This piece ties the two sides of a door router's welded steel base together at the infeed end. Datum: its middle, 320 mm above the floor.

- It joins two 180 mm square legs whose facing sides are 1,260 apart. From 130 above datum upward the side beams continue the same faces.
- Front mounting plane, 75 ahead: air unit, M6 at x 458 and 582, 90 up; exhaust valve, M6 at x 320 and 420, 40 up.
- Rear plane, 75 behind: valve terminal, M6 at x 260 and 500, 20 up; earth, M5 at x 520, 130 down.
- Top plane, 200 up: cable chain, M5 at x 200, 21 and 41 ahead; a 25 mm post at x -605, 46 behind.

The gantry pushes sideways with up to 2.7 kN at 726 above the floor, and the feet act as hinges. Expect wood dust. We build 20 a year.

The three mounting planes ask for something 150 deep with its top 200 over the datum. A hollow section of 400 x 150 x 8 in S235 gives all of them as sawn, so no brackets are needed. I cut it square at 1,260 to fit between the legs.

The side push makes 2,700 N x 0.726 m / 2 = 980 N m at each joint. On a section modulus of 806 cm³, rounded corners allowed for, that is 1.2 MPa, so strength decides nothing. The height is useful because it gives a long weld on each leg and on the foot of each side beam, which keeps the frame from leaning.

The 8 mm wall matters more. Nobody can reach a nut inside a closed tube, so every device screws into a thread in the wall, and 8 mm gives an M6 eight turns. All holes are drilled from outside, on the flats and clear of the corner radii.

CAD program (build123d, mm):

```python
"""Near end member."""

from build123d import *

UP = (0, 0, 1)
RIGHT = (1, 0, 0)
BACK = (0, 1, 0)
FRONT = (0, -1, 0)


def grid(first, second):
    return [(a, b) for a in first for b in second]


def around(centres, pattern):
    return [(a + u, b + v) for a, b in centres for u, v in pattern]


SIDE_X = 720
SIDE_TUBE = (180, 260, 10)
END_TUBE = (150, 400, 8)
INNER_X = SIDE_X - SIDE_TUBE[0] / 2
LEG_Y = (96, 3240)
AIR_UNIT_AT, AIR_UNIT_BOLTS = (520, 90), grid((-62, 62), [0])  # on the near end member
DUMP_VALVE_AT, DUMP_VALVE_BOLTS = (370, 70), grid((-50, 50), [-30])  # safety exhaust valve
TERMINAL_AT, TERMINAL_BOLTS = (380, 20), grid((-120, 120), [0])  # valve terminal
NEAR_EARTH = (520, -130)
W_CHAIN = dict(w=50, h=26, r=55, pitch=34, fixed=85, moving=333)
CHAIN_EAR = 10
CHAIN_BOLTS = (-10, 10)
W_CHAIN_END = 438
W_CHAIN_Y = 65
W_BEND_X = W_CHAIN_END - W_CHAIN["moving"]


def at(x=0, y=0, z=0, way=UP, xdir=None):
    """A frame whose z points along way."""
    return Location(Plane((x, y, z), x_dir=xdir or (BACK if way[0] else RIGHT), z_dir=way))


def spots(way, level, points):
    """Frames on the face that looks along way; points give the other two coordinates in the order x, y, z."""
    axis = [abs(c) for c in way].index(1)
    return [at(*p[:axis], level, *p[axis:], way=way) for p in points]


def span(size):
    return size if isinstance(size, tuple) else (-size / 2, size / 2)


def holes(frames, d, depth):
    with Locations(*frames):
        Cylinder(d / 2, depth, align=(Align.CENTER, Align.CENTER, Align.MAX), mode=Mode.SUBTRACT)


def rectangle(x, y, radius=0):
    (x0, x1), (y0, y1) = span(x), span(y)
    with BuildSketch() as sketch:
        with Locations(((x0 + x1) / 2, (y0 + y1) / 2)):
            RectangleRounded(x1 - x0, y1 - y0, radius) if radius else Rectangle(x1 - x0, y1 - y0)
    return sketch.sketch


def pad(sketch, z, plane=Plane.XY, mode=Mode.ADD):
    """Extrudes a sketch between two levels over a plane."""
    z0, z1 = span(z)
    extrude(plane.offset(z0) * sketch, z1 - z0, dir=plane.z_dir, mode=mode)


def cut(sketch, z, plane=Plane.XY):
    pad(sketch, z, plane, Mode.SUBTRACT)


def tube(section, length, plane):
    """A hollow section with the corner radii of EN 10219."""
    w, h, wall = section
    pad(rectangle(w, h, 2 * wall), length, plane)
    cut(rectangle(w - 2 * wall, h - 2 * wall, wall), length, plane)


def chain_anchor(chain, bend_x, y):
    """The bolts of a fixed end that lies to the right of its bend."""
    return around([(bend_x + chain["fixed"] + CHAIN_EAR, y)], grid([0], CHAIN_BOLTS))


w, h, wall = END_TUBE
with BuildPart() as p:
    tube(END_TUBE, 2 * INNER_X, Plane.YZ)
    holes(spots(FRONT, -w / 2, around([AIR_UNIT_AT], AIR_UNIT_BOLTS) + around([DUMP_VALVE_AT], DUMP_VALVE_BOLTS)), 6, wall)
    holes(spots(BACK, w / 2, around([TERMINAL_AT], TERMINAL_BOLTS)), 6, wall)
    holes(spots(BACK, w / 2, [NEAR_EARTH]), 5, wall)
    holes(spots(UP, h / 2, chain_anchor(W_CHAIN, W_BEND_X, W_CHAIN_Y - LEG_Y[0])), 5, wall)

result = p.part
```
